- Holds a laser scanner's mirror on the hollow shaft of its motor.
- Datum: the centre of the mirror's face, on the shaft's axis. The beam, 16 mm wide, arrives through the shaft and must leave square to it, downward at mid-swing.
- Shaft end: 22 mm across, from 25 to 17 mm behind the datum, with a flat on top 10.5 mm from the axis. A 24 mm shoulder lies behind it.
- Mirror: an ellipse of 25 x 35.4 mm, 2 mm thick, coated on the front.
- Motion: 45° each way, 15 full swings a second. The motor is rated at 0.08 N m and also turns its own rotor.
- The window's inner face lies 15.5 mm below the axis at 14.5 mm ahead of the datum, and falls away aft.
- The mirror's angle must not drift. 60 a year.

Low inertia and a true axis decide this part. It is a 6061 tube, 28 mm outside and 22 mm inside, turned in one piece with its seat on the shaft. It weighs about 14 g, so its inertia is near 2.23 x 10⁻⁶ kg m²; at the swing's peak of 6,970 rad/s² that takes 0.016 N m of the motor's 0.08.

The front end is milled off at 45°, with a seat 1 mm deep for the mirror. The coated face rests on the rim round the bore, so the mirror's thickness does not affect its position. It is bonded there. The beam leaves by an 18 mm side hole. A 16 mm hole would be no wider than the beam, so any misalignment would clip its edge; 18 mm leaves 1 mm all round the beam, and stays 2 mm clear of the rim that the mirror rests on.

An M3 set screw through the 3 mm wall bears on the shaft's flat, and fixes the mirror's angle as well as its place. The tip is cut at 14.5 mm ahead of the datum, and the tube's 14 mm radius leaves 1.5 mm to the window there.

The part in CadQuery (millimetres):

```python
"""Mirror barrel. A tube on the scan motor's hollow shaft, clocked by a set screw on its flat. The mirror is bonded with epoxy in a seat at 45 degrees; the beam leaves below.
The origin is the centre of the mirror's face; z points forward, away from the motor, and y points up."""

from math import sqrt
import cadquery as cq

LEAD = 0.4
WINDOW_AT = (49, -80, 125)
MIRROR_AT = (WINDOW_AT[0], -76, 145)
MIRROR_TUBE = (28, 22)
SCAN_MOTOR_Y = (-50, -26)
MIRROR_D = 25
MIRROR_SINK = 1
BARREL_END = 14.5
HUB_FLAT = 10.5
BEAM_D = 16
BEAM_HOLE = BEAM_D + 2  # 1 clear all round the beam

MIRROR_FACE = cq.Plane(origin=(0, 0, 0), xDir=(1, 0, 0), normal=(0, -1, -1))  # the face looks aft and down
MIRROR_HUB = (MIRROR_AT[1] - SCAN_MOTOR_Y[0] + 1, MIRROR_AT[1] - SCAN_MOTOR_Y[0] + 9)

barrel = (
    cq.Workplane("XY", origin=(0, 0, MIRROR_HUB[0]))
    .circle(MIRROR_TUBE[0] / 2)
    .circle(MIRROR_TUBE[1] / 2)
    .extrude(BARREL_END - MIRROR_HUB[0])
    .faces("<Z")
    .edges(cq.selectors.RadiusNthSelector(0))
    .chamfer(LEAD)
)

seat = cq.Workplane(MIRROR_FACE).workplane(offset=-MIRROR_SINK)
slant = seat.rect(60, 80).extrude(MIRROR_SINK - 40)
recess = seat.ellipse(MIRROR_D / 2 + 0.1, MIRROR_D / sqrt(2) + 0.1).extrude(MIRROR_SINK)

beam = cq.Workplane("XZ").circle(BEAM_HOLE / 2).extrude(20)
barrel_screw = (
    cq.Workplane("XZ", origin=(0, HUB_FLAT - 2, sum(MIRROR_HUB) / 2))
    .circle(3 / 2)
    .extrude(-8)
)

result = barrel.cut(slant).cut(recess).cut(beam).cut(barrel_screw)
```
